Two 12 V windings sit one above the other on the same transformer coil. Please design what keeps them apart, in a form that can be fitted from the sides between the flanges of a finished former. Two pieces go in each unit, 60,000 a year, and I want only one shape.

From the coil's axis: the inner surface is 61.8 x 50.2 mm with 10.4 mm corners, and the windings reach 80 x 60.6 mm with 19.3 mm corners. One lead of the lower winding, 2.2 mm thick with its sleeve, rises past this level at 32.1 mm along the long axis and 7.5 mm to one side.

The windings can be linked in series, so up to 28 V stands between them. The wire is 1.6 mm thick and presses from both sides. Class 105 °C, varnished later. Height taken here is lost to copper.

The voltage is low, so the piece mainly has to hold an edge for the turns. Pressboard 0.5 mm thick is stiff enough once backed during winding, takes varnish well and is cut on a steel-rule die.

A closed washer couldn't pass the flanges, so it is split into halves that slide in from both sides. Each follows the inner surface and ends flush with the outermost turns: 5.2 mm wide along the sides and 9.1 mm at the ends.

The split isn't on the centre line. It is shifted 7.5 mm, one way at one end and the other way at the other, so two identical halves turned by 180° leave a 3.2 mm gap exactly where the lead rises. That gives its sleeve 0.5 mm on each side. The same gap at the far end stays empty.

CAD program (FreeCAD, mm):

```python
"""Divider. Half of the washer between the secondaries; the X2 lead rises through a gap between the halves."""

import FreeCAD as App
import Part
from FreeCAD import Vector

FLANGE_W = 62.4
SHELF_L = 91.8
PRIMARY = (30.5, 24.7, 10)
BARRIER_T = 0.4
BARRIER = tuple(size + BARRIER_T for size in PRIMARY)
SECONDARY = (40, 30.3, 19.3)
PAPER_T, DIVIDER_GAP = 0.5, 3.2  # the divider's thickness, and the gap between its halves
POLE_PITCH = 15
POLE_YS = [(i - 1.5) * POLE_PITCH for i in range(4)]
LEAD_YS = dict(zip(("X4", "X2", "X3", "X1"), POLE_YS), H2=POLE_YS[0], H1=POLE_YS[-1])


def outline(half_l, half_w, radius):
    """One turn of the coil, as a plate of the paper's thickness."""
    plate = Part.makeBox(2 * half_l, 2 * half_w, PAPER_T, Vector(-half_l, -half_w, 0))
    corners = [e for e in plate.Edges if e.BoundBox.ZLength > PAPER_T / 2]
    return plate.makeFillet(radius, corners)


right, left = [
    Part.makeBox(
        SHELF_L,
        FLANGE_W,
        PAPER_T,
        Vector((side - 1) * SHELF_L / 2, side * LEAD_YS["X2"] + DIVIDER_GAP / 2, 0),
    )
    for side in (1, -1)
]
divider = right.fuse(left).removeSplitter()
divider = divider.common(outline(*SECONDARY))
divider = divider.cut(outline(*BARRIER))

result = divider.removeSplitter()
Part.show(result)
```
